Design the port third of a simulator cabin's floor. Datum is the cabin's centre, x aft, y outboard, mm. It covers x −3000 to 2870 and y 750 to 2200.

Steel joists, 100 wide, lie under it at x −2950, −2260, −1620, −980, −380, 220, 700, 1430, 2160 and 2820, out to y 1930; 60 mm arms carry on outboard from the middle eight.

On M8 stand: console (−900 ±475, 990 ±100), desk (1250 ±575, 1500 ±210), loudspeaker (−40 ±180, 1620 ±120), seat (890 and 1570, 890), wall feet (−1750 ±45, 790), (−435 ±45, 1383), (1500 ±45, 2066). Dome ribs are screwed through into 20 mm steel bearers, welded in between the joists or arms and flush with their tops, at (400 ±80, 2075 ±45), and by the same pattern, turned 32°, about (−2040, 1760).

Ducts: 60 mm at (−1150, 990) and (1150, 1500), 185 mm at (530, 1850). A 100 kg person treads anywhere, at 5 m/s² of lift. Keep it light. 40 a year.

The floor spans 730 mm at most, and most of what stands on it needs a thread. One 12 mm plate of aluminium 5052 gives both. A tread of 1.5 kN, spread over 500 mm of width, bends it about 2.4 mm with 23 MPa. M8 gets nine turns, so units are screwed down from above without nuts underneath. It weighs about 270 kg; steel of that thickness would weigh 800.

It is laser-cut in one piece, 5870 × 1450 mm, then drilled, countersunk and tapped in a jig.

Screws hold it along every joist in rows at y 850, 1350 and 1850, and at 2010 into the arms. Their heads are countersunk flush, so nothing catches a foot or a seat's base. The dome's ribs get plain 9 mm holes, since their load should go to the steel and not hang on threads in the plate.

The model, in FreeCAD:

```python
"""Port floor. Port is -y here, so the brief's y has its sign changed; z = 0 is the underside."""

import math
import FreeCAD as App
import Part
from FreeCAD import Vector

SKIN = 4
DOME_X = -940
DOME_SEAM = 58
EAR_X = 400
EYE_BOLT = (12, 20.5, 30, 54)
CABIN_Y = 2150
CABIN_X = 2330
CABIN_FRAME_X = 1500
DOOR_W = 740
LADDER_AT = (2600, 1000)
LADDER_EYE_Y = 560
FRAME_X = (-3000, 2870)
JOIST_Y = 1930
JOIST_X = (-2950, -2260, -1620, -980, -380, 220, 700, 1430, 2160, 2820)
FLOOR_Z, FLOOR_T = 3190, 12
ARM_FLOOR_SCREW = 80
FLOOR_Y = 2200
FLOOR_SEAM = 750
FLOOR_SCREW_Y = (650, 850, 1350, 1850)
RACK_PORT_D = 270
RACK_PORT_Y = 170
AIR_DUCT_D = 185
CREW_AIR_AT = (-1170, -105)
RISER_AT = (530, -1850)
DUCT_D, RACK_DUCT_D, EARTH_AT = 60, 160, (1300, 1100)  # cable ways through the decks, and the cabin's earth screw
RIB_FOOT = (2010, 2140)
FOOT_PLATE, FOOT_SCREWS = (130, 100), (90, 80)
PANEL_T = 3
PANEL_LIP = 50
STAND_T = 5
COCKPIT_PLAN = ((-2400, 0), (-2150, 1000), (-1250, 1300), (380, 1300))  # half of the wall's plan
SEAT_X, SEAT_Y = -1060, 530  # the two pilots' seats
SEAT_TRAVEL = (-60, 260)
SEAT_FOOT = 360
TRACK_STOP = 15
PANEL_X = -1720
PANEL_W = 1740
PEDESTAL = (420, 900, 480)
CONSOLE = (300, 900, 600)
DESK = (520, 1100, 760)
PEDESTAL_X = -1200
CONSOLE_AT = (-900, 990)
DESK_AT = (1250, -1500)
PEDAL_AT, RACK_X, RACK_Y, SPEAKER_AT, PUMP_AT, INSTRUCTOR_AT, SENSOR_AT = (-1900, 530), (1065, 1795), 1550, (-40, 1620), (-680, 1700), (1130, -700), (-950, 0)
RACK_BASE = (680, 700)  # its screws go through the floor into the joists
CLEAR = {3: 3.4, 4: 4.5, 5: 5.5, 6: 6.6, 8: 9, 10: 11, 12: 13.5, 16: 17.5, 20: 22, 24: 26}
Z = Vector(0, 0, 1)


def corners_of(dx, dy, z=0):
    return [(i * dx / 2, j * dy / 2, z) for i in (-1, 1) for j in (-1, 1)]


def both_sides(points):
    """The points, and their mirror images in y."""
    return [(p[0], side * p[1], *p[2:]) for p in points for side in (-1, 1)]


def moved(place, point):
    return place.multVec(Vector(*point))


RACK_SCREWS = [(x + dx, RACK_Y + dy) for x in RACK_X for dx, dy, _ in corners_of(*RACK_BASE)]
FOOT_SCREW_SPOTS = [(k * FOOT_SCREWS[0] / 2, FOOT_SCREWS[1]) for k in (-1, 1)]
BAR_Y = CABIN_Y - SKIN
ACROSS = App.Placement(Vector(0, 0, 0), App.Rotation(Z, 90))


def lip_screws(size):
    return corners_of(size[1] + PANEL_LIP, size[0] - 2 * PANEL_LIP, STAND_T)


CHEEK_X = (PANEL_X - 160, PANEL_X + 100)


def on_floor(x, y, turn=0):
    return App.Placement(Vector(x, y, FLOOR_Z), App.Rotation(Z, turn))


def rib_feet(bearing, aft):
    """The foot of a rib at a seam, on its forward or its aft side."""
    side = math.copysign(1, bearing)
    origin = on_floor(EAR_X, 0, -90 * side) if abs(bearing) == 90 else on_floor(DOME_X, 0, 180 + bearing)
    return origin * App.Placement(Vector(sum(RIB_FOOT) / 2, 0, 0), App.Rotation(Z, 0 if (side > 0) == aft else 180))


def cockpit_foot(k, side):
    a, b = (Vector(x, side * y, 0) for x, y in COCKPIT_PLAN[k : k + 2])
    middle, along = (a + b) * 0.5, b - a
    turn = math.degrees(math.atan2(along.y, along.x)) + 90 - 90 * side
    return on_floor(middle.x, middle.y, turn) * App.Placement(Vector(0, PANEL_T, 0), App.Rotation())


FEET = {"nose": [rib_feet(side * DOME_SEAM, False) for side in (1, -1)],
        "port": [rib_feet(DOME_SEAM, True), rib_feet(90, False)], "starboard": [rib_feet(-DOME_SEAM, True), rib_feet(-90, False)],
        "ears": [rib_feet(side * 90, True) for side in (1, -1)],
        "walls": [on_floor(CABIN_FRAME_X, -side * BAR_Y, 90 - 90 * side) for side in (1, -1)],
        "door": [on_floor(CABIN_X - SKIN, -side * (DOOR_W / 2 + FOOT_PLATE[0] / 2), 90) for side in (1, -1)],
        "cockpit": [cockpit_foot(k, side) for side in (1, -1) for k in (0, 2)],
        "panel": [on_floor(sum(CHEEK_X) / 2, -side * PANEL_W / 2, 90 - 90 * side) for side in (1, -1)]}
STANDS = {"Pedestal": (PEDESTAL, [on_floor(PEDESTAL_X, 0, 90)]), "Console": (CONSOLE, [on_floor(CONSOLE_AT[0], side * CONSOLE_AT[1], 90) for side in (-1, 1)]), "Desk": (DESK, [on_floor(*DESK_AT, 90)])}
TRACK_L, TRACK_SHIFT = SEAT_FOOT + SEAT_TRAVEL[1] - SEAT_TRAVEL[0] + 2 * TRACK_STOP, sum(SEAT_TRAVEL) / 2
UNITS = {"Seat track": ((TRACK_L - 30, 380), [on_floor(x + TRACK_SHIFT, y) for x, y in ((SEAT_X, -SEAT_Y), (SEAT_X, SEAT_Y), INSTRUCTOR_AT)]),
         "Pedal unit": ((260, 360), [on_floor(PEDAL_AT[0], side * PEDAL_AT[1]) for side in (-1, 1)]),
         "Rack": (RACK_BASE, [on_floor(x, RACK_Y) for x in RACK_X]),
         "Loudspeaker": ((360, 240), [on_floor(SPEAKER_AT[0], side * SPEAKER_AT[1]) for side in (-1, 1)]),
         "Vacuum pump": ((380, 220), [on_floor(*PUMP_AT)]),
         "Accelerometer": ((80, 50), [on_floor(*SENSOR_AT)]),
         "Escape ladder": ((300, 400), [on_floor(*LADDER_AT)])}
FLOOR_SCREWS = both_sides([(x, y) for x in JOIST_X for y in FLOOR_SCREW_Y] + [(x, JOIST_Y + ARM_FLOOR_SCREW) for x in JOIST_X[1:-1]])
SUNK_HEAD = 17.92  # ISO 10642 M8
FLOOR_DUCTS = [(-1300, 0, DUCT_D), (-1150, -CONSOLE_AT[1], DUCT_D), (-1150, CONSOLE_AT[1], DUCT_D), (-1850, 0, DUCT_D), (1050, 1000, RACK_DUCT_D), (1150, -1500, DUCT_D)]
AIR_DUCTS = [(*CREW_AIR_AT, AIR_DUCT_D), (*RISER_AT, AIR_DUCT_D)]
LADDER_EYES = both_sides([(JOIST_X[-1], LADDER_EYE_Y)])
RIB_FEET = [place for group in ("nose", "port", "starboard", "ears") for place in FEET[group]]  # screwed through the floor into the bearers
RIB_SCREWS = [tuple(moved(place, p))[:2] for place in RIB_FEET for p in FOOT_SCREW_SPOTS]
y0 = -FLOOR_Y
y1 = -FLOOR_SEAM

taps = [moved(place, p) for group in FEET.values() for place in group if place not in RIB_FEET for p in FOOT_SCREW_SPOTS]
taps += [moved(place * ACROSS, p) for size, group in STANDS.values() for place in group for p in lip_screws(size)]
taps += [moved(place, p) for name, (pattern, group) in UNITS.items() if name != "Rack" for place in group for p in corners_of(*pattern)]
# holes are (x, y, diameter)
holes = [*((p.x, p.y, 8) for p in taps), (*EARTH_AT, 8), *((*p, CLEAR[8]) for p in FLOOR_SCREWS + RIB_SCREWS + RACK_SCREWS), *((*p, CLEAR[EYE_BOLT[0]]) for p in LADDER_EYES),
         *FLOOR_DUCTS, *AIR_DUCTS, *((x, RACK_Y + side * RACK_PORT_Y, RACK_PORT_D) for x in RACK_X for side in (-1, 1))]

floor = Part.makeBox(FRAME_X[1] - FRAME_X[0], y1 - y0, FLOOR_T, Vector(FRAME_X[0], y0, 0))
floor = floor.cut([Part.makeCylinder(d / 2, FLOOR_T, Vector(x, y, 0)) for x, y, d in holes if y0 < y < y1])
sink = (SUNK_HEAD - CLEAR[8]) / 2
floor = floor.cut([Part.makeCone(CLEAR[8] / 2, SUNK_HEAD / 2, sink, Vector(x, y, FLOOR_T - sink)) for x, y in FLOOR_SCREWS if y0 < y < y1])

result = floor
Part.show(result)
```
